Between a robot's elbow and its rolling forearm sits a fixed ring that carries the forearm's reducer. Measured along the axis from the elbow's face: the elbow offers a Ø110 bore and eight M8 threads on Ø150 at 0; the reducer's fixed side (Ø96, six M8 on Ø68) seats at 35; the turning forearm begins at 61. A Ø30 input shaft passes through, with a belt on the elbow side that pulls about 240 N, and needs a 30 × 47 × 9 bearing and a 30 × 42 × 7 lip seal. A 110 × 130 × 12 seal runs on the reducer's turning case. The reducer is filled with grease through this part. On the rim, a slot for a 5 mm gauge blade meets the forearm's slot at the zero of its roll, and two M4 threads, 6 from the elbow's face, hold an index plate opposite the elbow's own. The joint sees 290 N m of bending at rest and 1,030 at peak, and the elbow carries the weight. Yearly need: 1,000.

Every seat here is round and on one axis, so the ring is turned from 6061-T6 bar in two chuckings and then drilled, and milled for the zero slot and the index plate. Aluminium keeps the weight off the elbow.

The ring is Ø171 and ends 1 mm before the forearm. A 4 mm spigot centres it in the elbow. The shaft's bearing starts inside that spigot, as near the belt as the ring allows, with the lip seal behind it to hold the grease.

At peak the most loaded reducer screw pulls 4 × 1,030 / (6 × 0.068) = 10 kN, so those M8 threads are 20 mm deep in solid metal. The M8 × 50 screws have 38 mm of reducer under their heads and fill 12 mm of thread, where 10 kN makes just under 50 MPa of shear; 6061-T6 bears about 200. The eight elbow screws sink into counterbores 35 mm deep, which leave 25 mm under the heads and 3 mm of wall to the large seal's bore. A drilling from the rim leads grease to the shaft's room.

CAD program (build123d, mm):

```python
"""J4 ring. J3 is the elbow's own axis, and J4 the axis on which the forearm rolls.

z runs along J4 toward the forearm and starts at J3: the elbow's face, the brief's 0, is at z = 195.
"""

import math
from collections import namedtuple
from build123d import *

Holes = namedtuple("Holes", "on spots d depth kind head", defaults=("drilled", None))  # drilled, reamed, tapped or tapped through; head: (diameter, depth) of a counterbore
Seat = namedtuple("Seat", "on steps")  # a stepped bore, H7 where it is bored to size: (diameter, depth, lead-in chamfer)
Flat = namedtuple("Flat", "on outline height")  # a milled face: what stands on it within the outline (corners, or a diameter) is cut away
Slot = namedtuple("Slot", "on length depth")  # a gauge slot along x, with round ends


def polar(r, angle):
    return r * math.cos(math.radians(angle)), r * math.sin(math.radians(angle))


def circle_of(pcd, count, start=0):
    return [polar(pcd / 2, start + 360 * k / count) for k in range(count)]


def oblong(x0, x1, y0, y1, r=0):
    return [(x0, y0, r), (x1, y0, r), (x1, y1, r), (x0, y1, r)]


def above(z, on=Plane.XY, at=(0, 0)):
    """The face at height z of a plane, looking the same way."""
    return Plane(on.from_local_coords((*at, z)), on.x_dir, on.z_dir)


def outward(angle, r, z):
    """The face on a cylinder about Z that looks outward; its x runs along the axis."""
    return Plane((*polar(r, angle), z), (0, 0, 1), polar(1, angle))


J4_OFFSET = 100  # J3 to the line of J4
GAUGE = 5  # width of the blade that fits the slots of ring and forearm when J4 is at zero
LEAD = 0.5
TIGHT = 0.02
PITCH = {3: 0.5, 4: 0.7, 5: 0.8, 6: 1, 8: 1.25, 10: 1.5, 12: 1.75, 24: 1.5, 36: 1.5}  # coarse, but fine for 24 and 36
CLEAR = {3: 3.4, 4: 4.5, 5: 5.5, 6: 6.6, 8: 9, 10: 11, 12: 13.5}
Cycloid = namedtuple("Cycloid", "ratio length carrier pilot case_from case_to flange flange_from flange_to bore")
RV4 = Cycloid(27, 47, 96, 110, 6, 52, 162, 27, 41, 31)
RV4_OUT_SPOTS = circle_of(68, 6)
RV4_FACE = 230
BEARING_6906 = (30, 47, 9)
INDEX_SPOTS = [(0, -8), (0, 8)]
INDEX_R, INDEX_APART, INDEX_BED = 84.3, 6, oblong(-7, 16, -24, 24, 10.5)
NOSE = Plane((0, J4_OFFSET, 0), (0, 1, 0), (-1, 0, 0))  # x up, z along J4
NOSE_FACE = 195
NOSE_BORE = 110
J4_RING_SPOTS = circle_of(150, 8, 22.5)
ELBOW_INDEX_FLAT = Flat(Plane(NOSE.location * outward(90, INDEX_R, NOSE_FACE - INDEX_APART).location), INDEX_BED, 3)
ELBOW_INDEX_TAPS = Holes(ELBOW_INDEX_FLAT.on, INDEX_SPOTS, 4, 8, "tapped")
J4_RING_END = 255
J4_SHAFT_SEAL = (30, 42, 7)
J4_BEARING_R, J4_BEARING_TO = (BEARING_6906[1] - TIGHT) / 2, 201  # a bearing on the belt's side of the shaft seal takes the belt's pull
J4_SHAFT_SEAL_TO = J4_BEARING_TO + 1 + J4_SHAFT_SEAL[2]
J4_RING_PILOT = NOSE_BORE - 0.12  # for a milled bore
J4_RING_OUTSIDE = [(54.5, 191), (J4_RING_PILOT / 2, 191.5), (J4_RING_PILOT / 2, NOSE_FACE), (85, NOSE_FACE), (85.5, 195.5), (85.5, 254.5), (85, J4_RING_END)]
J4_RING_INSIDE = [
    (24.5, 191), (J4_BEARING_R, 192), (J4_BEARING_R, J4_BEARING_TO), (21.5, J4_BEARING_TO), (21, J4_BEARING_TO + LEAD), (21, J4_SHAFT_SEAL_TO), (17, J4_SHAFT_SEAL_TO),
    (17, RV4_FACE), (RV4.carrier / 2, RV4_FACE), (RV4.carrier / 2, 233.5), (48.5, 234), (57, 234), (57, 242), (65, 242), (65, 254), (66, J4_RING_END),
]
J4_RING_BOLTS = Holes(above(J4_RING_END), J4_RING_SPOTS, CLEAR[8], J4_RING_END - NOSE_FACE, head=(14, 35))
J4_RING_TAPS = Holes(above(RV4_FACE), RV4_OUT_SPOTS, 8, 20, "tapped")
J4_RING_PORT = Holes(outward(90, J4_RING_OUTSIDE[4][0], 218), [(0, 0)], 8, 15, "tapped", (15, 4))  # the grease goes in here
J4_RING_DUCT = Holes(J4_RING_PORT.on, [(0, 0)], 6.75, 70)
J4_RING_ZERO_SLOT = Slot(outward(90, J4_RING_OUTSIDE[4][0], J4_RING_END), 22, 2)
J4_RING_INDEX_FLAT = Flat(Plane(outward(90, INDEX_R, NOSE_FACE + INDEX_APART).location * Rot(0, 0, 180)), INDEX_BED, 3)
J4_RING_INDEX_TAPS = ELBOW_INDEX_TAPS._replace(on=J4_RING_INDEX_FLAT.on)
CUT = Mode.SUBTRACT
ASIDE = Mode.PRIVATE


def closed(arcs):
    """A face from arcs (start, middle, end) and corner points, joined by straight lines."""
    edges = [Edge.make_three_point_arc(*arc) for arc in arcs if len(arc) == 3]
    edges += [Edge.make_line(a[-1], b[0]) for a, b in zip(arcs, arcs[1:] + arcs[:1]) if (a[-1] - b[0]).length > 1e-6]
    face = Face(Wire(edges))
    return face if face.normal_at().Z > 0 else -face


def rounded(corners, grow=0):
    """A polygon of corners (x, y) or (x, y, radius). An anticlockwise one can be grown all round."""
    points, arcs = [Vector(*c[:2]) for c in corners], []
    for k, corner in enumerate(corners):
        a, b = (points[k] - points[k - 1]).normalized(), (points[(k + 1) % len(points)] - points[k]).normalized()
        turn = math.atan2(a.cross(b).Z, a.dot(b))
        p = points[k] + Vector(a.Y + b.Y, -a.X - b.X) * (grow / (1 + a.dot(b)))
        r = corner[2] + grow * math.copysign(1, turn) if corner[2:] and corner[2] else 0
        leg = r * math.tan(abs(turn) / 2)
        arcs.append([p - a * leg, p + (b - a).normalized() * (math.hypot(r, leg) - r), p + b * leg] if r > 0 else [p])
    return closed(arcs)


def wrapped(circles, grow=0):
    """The outline drawn anticlockwise round circles (x, y, radius); a negative radius is a hollow."""
    circles = [(Vector(x, y), r + grow) for x, y, r in circles]
    leaves = [math.degrees(math.atan2((q - p).Y, (q - p).X) - math.acos((r - s) / (q - p).length)) for (p, r), (q, s) in zip(circles, circles[1:] + circles[:1])]
    arcs = []
    for k, (centre, r) in enumerate(circles):
        sweep_angle = (leaves[k] - leaves[k - 1]) % math.copysign(360, r)
        arcs.append([centre + Vector(*polar(r, leaves[k - 1] + share * sweep_angle)) for share in (0, 0.5, 1)])
    return closed(arcs)


def round_face(d, at=(0, 0)):
    return Pos(*at) * Face(Wire.make_circle(d / 2))


def pad(sketch, start, end, on=Plane.XY, draft=0, edge=0, mode=Mode.ADD):
    """Extrudes a sketch between two heights of a plane; it narrows by the draft, and its far edge is rounded."""
    way = Plane((0, 0, 0), z_dir=(0, 0, end - start))
    solid = Solid.extrude(sketch, (0, 0, end - start))
    if draft:
        solid = solid.draft(solid.faces().sort_by(Axis(way.origin, way.z_dir))[1:-1], way, draft)
    if edge:
        solid = solid.fillet(edge, solid.faces().sort_by(Axis(way.origin, way.z_dir))[-1].edges())
    solid = on.offset(start) * solid
    return solid if mode == ASIDE else add(solid, mode=mode)


def spin(profile, on=Plane.XY, mode=Mode.ADD):
    """Revolves a profile of (radius, height) or (radius, height, fillet) about a plane's normal."""
    solid = on * Solid.revolve(Plane.XZ * rounded(profile), 360, Axis.Z)
    return solid if mode == ASIDE else add(solid, mode=mode)


def drill_depth(holes):
    """How deep the drill's full diameter goes: past a blind thread or reamed length."""
    return holes.depth + {"tapped": 2 * PITCH.get(holes.d, 0), "reamed": 1}.get(holes.kind, 0)


def drill_size(holes):
    return holes.d - (PITCH[holes.d] if "tapped" in holes.kind else 0.2 * (holes.kind == "reamed"))


def machine(*features):
    """Cuts flats, slots, seats and holes, in the order given."""
    for feature in features:
        if isinstance(feature, Flat):
            pad(rounded(feature.outline) if isinstance(feature.outline, list) else round_face(feature.outline), 0, feature.height, feature.on, mode=CUT)
        elif isinstance(feature, Slot):
            pad(wrapped([(side * (feature.length - GAUGE) / 2, 0, GAUGE / 2) for side in (-1, 1)]), 1, -feature.depth, feature.on, mode=CUT)
        elif isinstance(feature, Seat):
            profile, top = [(0, 0)], 0
            for d, depth, lead in feature.steps:
                profile += [(d / 2 + lead, -top)] * bool(lead) + [(d / 2, -top - lead), (d / 2, -depth)]
                top = depth
            spin(profile + [(0, -top)], feature.on, CUT)
        else:
            head, sunk = feature.head or (feature.d, 0)
            profile = [(0, 1), (head / 2, 1), (head / 2, -sunk)] if sunk else [(0, 0)]
            profile += [(feature.d / 2, -sunk), (feature.d / 2, -feature.depth)]
            if drill_depth(feature) > feature.depth:
                profile += [(drill_size(feature) / 2, -feature.depth), (drill_size(feature) / 2, -drill_depth(feature))]
            add([spin(profile + [(0, -drill_depth(feature))], above(0, feature.on, spot), ASIDE) for spot in feature.spots], mode=CUT)


def turned(outside, inside, *features):
    """A ring or sleeve between two profiles that both rise along z."""
    with BuildPart() as ring:
        spin(outside + inside[::-1])
        machine(*features)
    return ring.part


result = turned(J4_RING_OUTSIDE, J4_RING_INSIDE, J4_RING_BOLTS, J4_RING_TAPS, J4_RING_PORT, J4_RING_DUCT, J4_RING_ZERO_SLOT, J4_RING_INDEX_FLAT, J4_RING_INDEX_TAPS)
```
